In a two-axis camera mount, this bracket turns with the roll motor and holds the tilt motor, whose axis crosses the roll axis at a right angle 46 mm ahead of the roll motor's face. Both motors are 28 mm across, with four M3 threads in a cross, 16 and 19 mm apart, and hollow shafts for wires; the tilt motor's mounting face is 29 mm to the left of the roll axis. Roll must stop just past 60 degrees with the tilt motor going down and 35 with it going up, against a fixed finger that lies 7 to 14 mm right of the roll axis and 18 to 20 mm below it; tilt must stop against two lugs on the camera cradle, 11 to 21 mm from the tilt axis and 22 to 24 mm from the tilt motor's face; the load is about 6 N in a hard landing, and 4,000 are needed a year.

Two motor faces at a right angle make an L, and the quantity doesn't pay for a die. So the yoke is cut by laser from 2 mm 5052-H32 and bent.

Both legs are 28 mm wide, as wide as the motors, with round ends, 3.4 mm screw holes and a 7 mm hole for the wires. Two slots in the longer leg take a cable tie.

The stops are part of the same blank. A 5 mm wide finger, bent in from the end of the longer leg 17 mm beyond the tilt axis, reaches 26 mm across and so meets the cradle's lugs. For roll, the back leg's own edge meets the fixed finger at about 65 degrees one way. A small lug, reaching 26 mm from the roll axis, meets it at about 40 the other way. The finger is bent before the long leg, while the brake can still reach it.

CAD program (OpenSCAD, mm):

```openscad
/* Yoke. The origin is the outer corner of the bend between the legs, at the middle of their width.
With roll level, X points right, Y down and Z ahead; the roll axis lies at X = 31, the roll motor's face at Z = 0 and the tilt axis at Z = 46. */

$fn = 96;

MOTOR_CROSS = [16, 19];  // the 16 x 19 M3 cross of 22-series motors
SHEET_T = 2;
BEND_R = 2;
M3_CLEAR = 3.4;
BRACKET_W = 28;
BRACKET_Y = -38;
WIRE_HOLE = 7;
BRACKET_SLOT = [16, 5];
BRACKET_SLOT_AT = 20;
BRACKET_SLOT_PITCH = 12;
TILT_Y = 32;
YOKE_REACH = 31;
GIMBAL_MOTOR_L = 22;
// a finger of the yoke, ahead of the tilt axis
STOP_REACH = 17;
STOP_L = 26;
STOP_W = 5;
STOP_ABOVE = 9.5;
// the fixed finger stops the yoke's edge just beyond one end of the roll range, and this lug just beyond the other
ROLL_LUG_R = 19;
ROLL_LUG = [14, 4];
ROLL_LUG_ANGLE = 7;
YOKE_Y = BRACKET_Y + SHEET_T + GIMBAL_MOTOR_L;
CHEEK_L = TILT_Y - YOKE_Y;

BEND_END = BEND_R + SHEET_T;  // from a bracket's outer corner to where its bend ends

module slot(size) {
    hull()
        for (side = [-1, 1])
            translate([side * (size[0] - size[1]) / 2, 0])
                circle(d = size[1]);
}

module bend_section() {
    intersection() {
        translate([BEND_END, BEND_END])
            difference() {
                circle(BEND_END);
                circle(BEND_R);
            }
        square(BEND_END);
    }
}

// A bracket's leg, round at the end that carries a motor.
module motor_eye(reach) {
    difference() {
        union() {
            translate([BEND_END, -BRACKET_W / 2])
                square([reach - BEND_END, BRACKET_W]);
            translate([reach, 0])
                circle(d = BRACKET_W);
        }
        translate([reach, 0]) {
            circle(d = WIRE_HOLE);
            for (k = [0:3])
                rotate(90 * k)
                    translate([MOTOR_CROSS[k % 2] / 2, 0])
                        circle(d = M3_CLEAR);
        }
    }
}

module slotted_eye(reach) {
    difference() {
        motor_eye(reach);
        for (side = [-1, 1])
            translate([BRACKET_SLOT_AT, side * BRACKET_SLOT_PITCH / 2])
                slot(BRACKET_SLOT);
    }
}

// Two legs at a right angle, one along X and one along Z from the outer corner.
// The first child is the lying leg, the second the standing one.
module make_bracket() {
    rotate([90, 0, 0])
        linear_extrude(BRACKET_W, center = true)
            bend_section();
    linear_extrude(SHEET_T)
        children(0);
    translate([SHEET_T, 0, 0])
        rotate([0, -90, 0])
            linear_extrude(SHEET_T)
                children(1);
}

// A tab bent in from the end of a bracket's standing leg, with its outer face at this height.
module stop_finger(height, y, width) {
    translate([0, y, height])
        rotate([-90, 0, 0])
            linear_extrude(width, center = true) {
                bend_section();
                translate([BEND_END, 0])
                    square([STOP_L - BEND_END, SHEET_T]);
            }
}

module back() {
    motor_eye(YOKE_REACH);
    translate([YOKE_REACH, 0])
        rotate(ROLL_LUG_ANGLE)
            translate([ROLL_LUG_R, 0])
                slot(ROLL_LUG);
}

module cheek() {
    slotted_eye(CHEEK_L);
    translate([CHEEK_L + STOP_REACH - BEND_END - 8, -STOP_ABOVE - STOP_W / 2])
        square([8, STOP_W]);
}

union() {
    make_bracket() {
        back();
        cheek();
    }
    stop_finger(CHEEK_L + STOP_REACH, -STOP_ABOVE, STOP_W);
}
```
